A bought ball castor needs a seat under the tail of a light robot. Its flange is 50 mm long and 24 mm wide, with two M3 screws 40 mm apart along its length, which follows the direction of travel. The flange's top lies 20 mm above the floor.

Over it stand two upright keels with their lower edges 23 mm above the floor. Each has one downward tab, 20 mm long, 3 mm thick and 3 mm high, centred on the castor, at 16.1 mm to the left and right of it. The castor carries about half the robot's weight, 1.6 N. The screws' nuts go on top, between the keels. The robot is used on dry indoor floors, and 50 are built each year.

The gap between flange and keels is 3 mm, so 3 mm MDF fills it exactly, and the laser cuts slots and holes in one go.

The plate is 42 x 56 mm with 4 mm corner radii. Across, that leaves 3.25 mm of wood outside each keel slot; along, it covers the flange with 3 mm to spare at both ends. The slots are 20.3 x 3.3 mm, 0.3 mm over the tabs, and the tabs end flush with the underside. Their inner edges lie 2.45 mm outside the flange, so glue squeezed out there doesn't lift the castor.

Two 3.4 mm holes take the M3 screws. At 1.6 N over a span of 32 mm, bending is negligible; the slots' edges set the size, not strength.

The part in FreeCAD (millimetres):

```python
"""Castor plate. z = 0 is its underside, 20 mm above the floor; y runs along the direction of travel."""

import FreeCAD as App
import Part
from FreeCAD import Vector

T = 3  # MDF
PLAY = 0.3  # of a tab in its slot
M3_HOLE = 3.4
SERVO_DOWN = 15.9
WHEEL_SERVO_X = 33.5
CASTOR_HOLES = 40
FOOT_W, FOOT_L, FOOT_R = 42, 56, 4
CHEEK_X = WHEEL_SERVO_X - SERVO_DOWN - T / 2  # from the plate's middle to the middle of each keel, which also backs a wheel servo
CHEEK_TAB_L = 20

plate = Part.makeBox(FOOT_W, FOOT_L, T, Vector(-FOOT_W / 2, -FOOT_L / 2, 0))
plate = plate.makeFillet(FOOT_R, [e for e in plate.Edges if e.BoundBox.ZLength > T / 2])

slot_w, slot_l = T + PLAY, CHEEK_TAB_L + PLAY
for x in (-CHEEK_X, CHEEK_X):
    plate = plate.cut(Part.makeBox(slot_w, slot_l, T + 2, Vector(x - slot_w / 2, -slot_l / 2, -1)))
for y in (-CASTOR_HOLES / 2, CASTOR_HOLES / 2):
    plate = plate.cut(Part.makeCylinder(M3_HOLE / 2, T + 2, Vector(0, y, -1)))

result = plate
Part.show(result)
```
